Inside the sensor head of a driverless truck, one support carries the navigation lidar and a depth camera. It is welded to a steel floor plate, which is the datum together with the lidar's upright axis. The lidar weighs 0.8 kg, is 122 mm high, has M4 screws on a 112 mm circle at 45 degrees and a lead from its underside; its window starts 84 mm above its base and must clear the head's cover, whose top is at 134 mm. The whole may reach 180 mm. The camera, 36 mm deep, looks forward with its face 98 mm in front of the axis, 38 mm up, held by two M4 socket screws 44 mm apart from behind; its 4 mm lead leaves from the middle of its back. The cover leaves 178 x 200 mm. 300 a year.

The lidar's window has to start above 134 mm, so its base must be at least 50 mm up. I set it at 58. The window then clears the cover by 8 mm, and the lidar's top comes exactly to 180.

A bridge folded twice from 3 mm DC01 gives both seats in one piece: its top takes the lidar and its front wall the camera. That wall stands 62 mm in front of the axis, since the camera is 36 deep. The rear wall mirrors it, which makes the bridge 124 long. It is 110 wide, and the open sides let the leads in, and an angled hex key for the camera's screws: the 118 mm between the walls are too short for a common screwdriver.

Four clinched M4 nuts hold the lidar from above. A 30 mm hole in the middle passes its lead, and a 10 mm hole between the camera's two screw holes passes the other.

The model, in CadQuery:

```python
"""Lidar stand."""

import math
import cadquery as cq

T3 = 3.04
CLEAR = {3: 3.4, 4: 4.5, 5: 5.5, 6: 6.6, 8: 9, 10: 11, 12: 13.5}  # ISO 273 clearance holes
CLINCH = {3: (4.2, 6.3, 1.5), 4: (5.4, 7.9, 2), 5: (6.4, 8.7, 2), 6: (8.7, 11, 4)}  # self-clinching nuts: hole, body, height


def ring_of(radius, count, start=0):
    """Points on a bolt circle."""
    return [polar(radius, start + 360 * k / count) for k in range(count)]


def polar(radius, angle):
    return radius * math.cos(math.radians(angle)), radius * math.sin(math.radians(angle))


POST_TOP = 1815
HEAD_FLOOR = POST_TOP + T3
STAND = (110, 124)
STAND_H = 58
LIDAR_SCREWS = ring_of(56, 4, 45)
CAMERA_Z = 1856
CAMERA_SCREWS = ((-22, 0), (22, 0))
ON_FLOOR = (True, True, False)


def folded(width, length, height, t, r):
    """Sheet of thickness t bent down at both ends to an inside radius r."""
    inside = (
        cq.Workplane("XY")
        .box(width, length - 2 * t, height - t, centered=ON_FLOOR)
        .edges("|X and >Z")
        .fillet(r)
    )
    return (
        cq.Workplane("XY")
        .box(width, length, height, centered=ON_FLOOR)
        .edges("|X and >Z")
        .fillet(r + t)
        .cut(inside)
    )


def shifted(spots, x, y):
    return [(x + u, y + v) for u, v in spots]


half = STAND[1] / 2
top = cq.Workplane("XY", origin=(0, 0, STAND_H - T3))
front = cq.Workplane("XZ", origin=(0, T3 - half, 0))

part = (
    folded(*STAND, STAND_H, T3, 3)
    .cut(top.pushPoints(LIDAR_SCREWS).circle(CLINCH[4][0] / 2).extrude(T3))
    .cut(top.circle(30 / 2).extrude(T3))
    .cut(front.pushPoints(shifted(CAMERA_SCREWS, 0, CAMERA_Z - HEAD_FLOOR)).circle(CLEAR[4] / 2).extrude(T3))
    .cut(front.center(0, CAMERA_Z - HEAD_FLOOR).circle(10 / 2).extrude(T3))
)

result = part
```
